This hood encloses a pool robot's suction room and carries its upper parts. Origin: robot centre, ground; mm.

- Below: filter top Z81, between side lips at X±122 that rise to Z88, with notches at Y±42 down to Z80.7, 10.8 mm wide there, for ears that carry the covers; cross tubes R50 at Y±146, Z62, each with a lip 5 mm high that stands about 0.5 mm inside the hood's walls.
- Dry unit, 1.8 kg: four ears, tops Z172, at (±52, ±99). Its neck, R16.8, and a 4 mm light pipe at (-27, 13) pass upward; its dome ends at Z210.
- Pump ducts: flanges at Y±127, axis Z122, 62 bore, fixings at X±45, Z147.
- Sensor sleeves: 18 mm flanges at Y±138.9, Z134, X-61.5 front, +61.5 rear; springs above at Z165.
- Covers: feet Z84 at (±131, ±42).
- Handles: feet Z184 at (±44, ±114), each fixing pulling up with 200 N.
- Top panel: screws at (±52, ±62), through tabs of the covers, undersides Z218.5.
- Knob collar: R24, foot Z225.2; its ring has three lugs at R39.5, at -90, 30 and 150 degrees from +X, undersides Z225.2.

Suction is 0.04 bar. Trapped air must escape. Pool water, sun; 50,000 yearly.

So many fixings in exact places, on a thin shell, call for one injection moulding. I choose ASA for sun and pool water, and because sleeves of the same plastic can be cemented in. Walls are 2.5 mm, except the end walls: drafted inside only, they grow from 2.2 mm at the cross tubes to 3.0 mm at the deck.

The shape steps inward as it rises: a wide skirt over the filter, a deck at Z184 reaching to Y±127, and a turret to Z214 over the dry unit's dome. The end walls are upright where the ducts seat. The skirt stands on the filter. Beyond it, the walls under the deck's ends are cut to the cross tubes with 0.15 mm of gap, which limits the leak without a gasket.

Handle screws enter from below through pads 4 mm thick. At 200 N, a 6.6 mm head round a 4 mm hole presses with 9.2 MPa. Shoulders on the deck's rounded edge support the handles' outer ends.

Bosses hang down to the dry unit's ears, and others rise to the panel and the ring. A 0.25 mm gap round the neck lets the air out at the top. Two slides form the end walls.

The model, in CadQuery:

```python
"""Upper housing."""

import math
import cadquery as cq

WALL = 2.5  # of the housings
DRAFT = 1
SLIGHT = 0.6  # draft in bores, on ribs and on seats
FILLET, ROOT = WALL / 2, 0.75  # inside corners: between two walls, and at the foot of a rib, lip or boss
LARGE_PILOT = 2.7
LARGE_CLEAR = 4
LARGE_BOSS = 7.4
SMALL_PILOT = 2.3
SMALL_BOSS = 6.4
AXLE_Y = 146
AXLE_Z = 62
TUBE_R = 50
TUBE_X = 120
JET_Z = 122
SEAT_GAP = 0.15
SEAT_Z = 76
FILTER_H = 5
HANDLE_SCREW = (44, 114)
HANDLE_PAD = 4
PIVOT_Y = 139
PIVOT_Z = 194.5
FLAP_SWING = 8
ROD_X = 61.5
ROD_Z = 134
BAR_Y = 155.5
ROD_WING = 149
ROD_TRAVEL = (BAR_Y - PIVOT_Y) * (1 - math.cos(math.radians(FLAP_SWING))) + (PIVOT_Z - ROD_Z) * math.sin(math.radians(FLAP_SWING))
SLEEVE_FLOOR, SLEEVE_BORE, SLEEVE_WALL, SLEEVE_DRAFT, SLEEVE_FLANGE, GUIDE_R = 45, 10.1, 1.3, 0.55, 1.5, 9
SLEEVE_MOUTH = ROD_WING - ROD_TRAVEL
RETURN_WIRE = 0.25
RETURN_OD = 4.2
RETURN_Z, RETURN_SEAT, RETURN_POST = 165, 150, 3.2
HOOD_Z = SEAT_Z + FILTER_H
SKIRT = [(121.6, HOOD_Z), (121, 130), (66, 179)]  # (x, z)
SKIRT_Y = 97
HOOD_X, HOOD_Y, DECK_Z = 72.5, 127, 184
TURRET_X, TURRET_Y, TURRET_Z = 61, 70, 214
EAR_X, EAR_Y, EAR_W, EAR_T = 131, 42, 10, 3
UNIT_SCREW = (52, 99)
DUCT_SCREW, DUCT_BOSS = (45, 25), 9
PORT_R = 36
VENT_GAP = 0.25  # round the neck, and twice that round the light pipe: trapped air leaves here
PANEL_SCREW = (52, 62)
TAB_Z = 218.5
RING_Z = 227.2
RING_LUG_R = 39.5
RING_LUG_AT = -90
COLLAR_R = 24
COLLAR_FOOT = 2
NECK_R = 16.8
LIGHT_X, LIGHT_Y, LIGHT_D = -27, 13, 4  # the status light ends flush in the pale ring
RIM_Z = 168
LID_T = 4


def lean(height, draft=DRAFT):
    return abs(height) * math.tan(math.radians(draft))


def corners(x, y):
    return [(a * x, b * y) for a in (-1, 1) for b in (-1, 1)]


def polar(r, angle):
    return r * math.cos(math.radians(angle)), r * math.sin(math.radians(angle))


def turned(points, angle=360):
    """A solid of revolution about Z from its half section, as (r, z)."""
    return cq.Workplane("XZ").polyline(points).close().revolve(angle, (0, 0, 0), (0, 1, 0))


def peg(d, z0, z1, draft=SLIGHT):
    """A drafted pin, boss or hole: d across at z0, narrower toward z1."""
    return turned([(0, z0), (d / 2, z0), (d / 2 - lean(z1 - z0, draft), z1), (0, z1)])


def pilot(d, z0, z1):
    """The drafted hole for a thread-forming screw that enters at z0: d across at half its depth."""
    return peg(d + lean(z1 - z0, 0.55), z0, z1, 0.55)


def oblong(x, y, r):
    sketch = cq.Sketch().rect(2 * x, 2 * y)
    return sketch.vertices().fillet(r) if r else sketch


def block(x, y, z0, z1, r=0, draft=DRAFT):
    """A drafted block that reaches x and y to each side at z0, narrower toward z1."""
    less = lean(z1 - z0, draft)
    foot = oblong(x, y, r)
    head = oblong(x - less, y - less, r and max(r - less, 0.2))
    return (
        cq.Workplane("XY")
        .placeSketch(foot.moved(cq.Location((0, 0, z0))), head.moved(cq.Location((0, 0, z1))))
        .loft(ruled=True)
    )


def prism(points, plane, reach):
    """A polygon in that plane, drawn as far as reach to each side of it."""
    return cq.Workplane(plane).workplane(offset=-reach).polyline(points).close().extrude(2 * reach)


def bar(x, y, z0, z1, draft=SLIGHT):
    """A bar along Y that reaches x and y to each side at z0, thinner toward z1."""
    top = x - lean(z1 - z0, draft)
    return prism([(-x, z0), (x, z0), (top, z1), (-top, z1)], "XZ", y)


def creases(shape, where=lambda middle: True, inside=True):
    """The edges at which two faces meet in a sharp inside, or outside, corner; where picks among them by their middles."""
    found = []
    for edge in shape.Edges():
        if edge.Length() <= 0.01:
            continue
        middle = edge.positionAt(0.5)
        if not where(middle):
            continue
        faces = edge.ancestors(shape, "Face").Faces()
        if len(faces) != 2:
            continue
        a, b = [face.normalAt(middle) for face in faces]
        # a step out of one face and back behind the other ends in material only at an inside corner
        if a.cross(b).Length > 0.2 and shape.isInside(middle + (a - b) * 0.02) == inside:
            found.append(edge)
    return found


def level(*heights, within=0.02):
    return lambda middle: any(abs(middle.z - z) < within for z in heights)


def blended(body, depth, wall, where):
    """A shell's body, that far under its outer face, with its corners rounded: by half the wall inside, and by one wall more outside."""
    shape = body.val()
    shape = shape.fillet(0.5 * wall + depth, creases(shape, where))
    shape = shape.fillet(1.5 * wall - depth, creases(shape, where, inside=False))
    return cq.Workplane(obj=shape)


JET = cq.Plane((0, 0, JET_Z), (1, 0, 0), (0, -1, 0))  # x across, y up, z outward along the front jet


def spread(tool, points, plane="XY"):
    """Copies of a tool at those points of the plane."""
    return cq.Workplane(plane).pushPoints(points).eachpoint(lambda loc: tool.val().moved(loc), useLocalCoordinates=True)


def both_ends(front):
    """The rear half is the front half, turned."""
    rear = front.rotate((0, 0, 0), (0, 0, 1), 180)
    return front.newObject([*front.vals(), *rear.vals()])


def inset(points, depth):
    """A run of plane points moved to its left."""
    ways = [(cq.Vector(b) - cq.Vector(a)).normalized() for a, b in zip(points, points[1:])]
    lefts = [cq.Vector(-w.y, w.x) for w in [ways[0], *ways, ways[-1]]]
    return [(cq.Vector(p) + (a + b) * (depth / (1 + a.dot(b)))).toTuple()[:2] for p, a, b in zip(points, lefts, lefts[1:])]


def hood_body(depth):
    low = HOOD_Z - depth
    side = inset(SKIRT, depth)
    side[0] = (side[0][0] + lean(depth, 0.7), low)
    skirt = prism(side + [(-x, z) for x, z in side[::-1]], "XZ", 120).intersect(
        block(SKIRT[0][0] + 1.5 - depth, SKIRT_Y - depth, low, DECK_Z, r=9 - depth)
    )
    foot, head = HOOD_Y - depth * 0.75, HOOD_Y - depth * 1.2  # upright outside, where the duct seats
    middle = bar(HOOD_X - depth, 140, low, DECK_Z - depth, DRAFT).intersect(
        prism([(foot, low), (head, DECK_Z + 1), (-head, DECK_Z + 1), (-foot, low)], "YZ", 90)
    )
    turret = block(TURRET_X - depth, TURRET_Y - depth, DECK_Z - 4, TURRET_Z - depth, r=6 - depth)
    return blended(skirt.union(middle).union(turret), depth, WALL, lambda middle: middle.z > HOOD_Z)


def sleeve_r(station):
    """The bore of a rod's sleeve, which widens toward its mouth."""
    return SLEEVE_BORE / 2 + lean(station - SLEEVE_FLOOR, SLEEVE_DRAFT)


duct_screws = [(x * DUCT_SCREW[0], DUCT_SCREW[1]) for x in (-1, 1)]
rod = [(-ROD_X, ROD_Z - JET_Z)]
lugs = [polar(RING_LUG_R, RING_LUG_AT + 120 * k) for k in range(3)]

tubes = (
    cq.Workplane("YZ")
    .workplane(offset=-(TUBE_X + 20))
    .pushPoints([(-AXLE_Y, AXLE_Z), (AXLE_Y, AXLE_Z)])
    .circle(TUBE_R + SEAT_GAP)
    .extrude(2 * (TUBE_X + 20))
)
hood = hood_body(0).cut(hood_body(WALL)).cut(tubes)

# ears for the side covers
hood = hood.union(spread(block(8, EAR_W / 2, HOOD_Z, HOOD_Z + EAR_T, r=1), corners(EAR_X - 3, EAR_Y)))
seat = RING_Z - COLLAR_FOOT  # the collar stands on this ring
hood = hood.union(turned([(COLLAR_R - 1.6, TURRET_Z - 1), (COLLAR_R + 0.8, TURRET_Z - 1), (COLLAR_R + 0.6, seat), (COLLAR_R - 1.4, seat)]))
hood = hood.newObject(creases(hood.val(), level(HOOD_Z + EAR_T, TURRET_Z))).fillet(FILLET)

hood = (
    hood.union(spread(block(6.5, 9, DECK_Z - 1, DECK_Z - HANDLE_PAD), corners(HANDLE_SCREW[0], HANDLE_SCREW[1] + 2.5)))
    .union(spread(peg(LARGE_BOSS, DECK_Z - 1, RIM_Z + LID_T), corners(*UNIT_SCREW)))
    .union(spread(peg(SMALL_BOSS, TURRET_Z - 1, TAB_Z), corners(*PANEL_SCREW)))
    .union(spread(peg(SMALL_BOSS, TURRET_Z - 1, TAB_Z - 11.5), corners(*PANEL_SCREW)))
    .union(spread(peg(SMALL_BOSS, TURRET_Z - 1, RING_Z - 2), lugs))
    .union(both_ends(spread(peg(LARGE_BOSS, HOOD_Y - 1, HOOD_Y + DUCT_BOSS), duct_screws, JET)))
    .union(both_ends(spread(peg(2 * GUIDE_R, HOOD_Y - 2, SLEEVE_MOUTH - SLEEVE_FLANGE), rod, JET)))
)
hood = hood.newObject(creases(hood.val())).fillet(ROOT)

foot = LARGE_BOSS / 2 - 0.05  # half sockets stop and centre the handles' posts
socket = turned([(foot, DECK_Z - 1), (foot + 1.7, DECK_Z - 1), (foot + 1.6, DECK_Z + 2.5), (foot + 0.08, DECK_Z + 2.5)], 180)
hood = hood.union(both_ends(spread(socket, [(x * HANDLE_SCREW[0], -HANDLE_SCREW[1]) for x in (-1, 1)])))
# shoulders on the deck's round edge carry the handles' toes
hood = hood.union(spread(block(2.5, 3, DECK_Z - 3, DECK_Z), corners(HANDLE_SCREW[0], HOOD_Y - 3.4)))
grip = RETURN_OD - 2 * RETURN_WIRE + 0.06  # the post's root grips the spring's end coil
for post in (peg(RETURN_POST, HOOD_Y - 1, RETURN_SEAT - 8), peg(grip, HOOD_Y - 0.1, HOOD_Y + 1)):
    hood = hood.union(both_ends(spread(post, [(-ROD_X, RETURN_Z - JET_Z)], JET)))

hood = (
    hood.cut(spread(pilot(LARGE_PILOT, RIM_Z, DECK_Z - 2), corners(*UNIT_SCREW)))
    .cut(spread(pilot(SMALL_PILOT, TAB_Z, TAB_Z - 10), corners(*PANEL_SCREW)))
    .cut(spread(pilot(SMALL_PILOT, RING_Z, TURRET_Z - 1), lugs))
)
holes = [
    ([(0, 0)], 2 * (NECK_R + VENT_GAP), TURRET_Z),
    ([(LIGHT_X, LIGHT_Y)], LIGHT_D + 4 * VENT_GAP, TURRET_Z),
    (corners(*HANDLE_SCREW), LARGE_CLEAR, DECK_Z),
    (corners(EAR_X, EAR_Y), LARGE_CLEAR, HOOD_Z + EAR_T),
]
for points, d, z in holes:
    hood = hood.cut(cq.Workplane("XY", origin=(0, 0, z - 5)).pushPoints(points).circle(d / 2).extrude(6))

# What the side core of the front end forms: the pump's port, two screw holes and the socket of the rod's sleeve.
sleeve = peg(2 * (sleeve_r(SLEEVE_MOUTH) + SLEEVE_WALL + 0.08), SLEEVE_MOUTH, HOOD_Y - 5, SLEEVE_DRAFT)
hood = (
    hood.cut(both_ends(spread(peg(2 * PORT_R, HOOD_Y + 1, HOOD_Y - 5), [(0, 0)], JET)))
    .cut(both_ends(spread(pilot(LARGE_PILOT, HOOD_Y + DUCT_BOSS + 1, HOOD_Y - 1), duct_screws, JET)))
    .cut(both_ends(spread(sleeve, rod, JET)))
)

result = hood
```
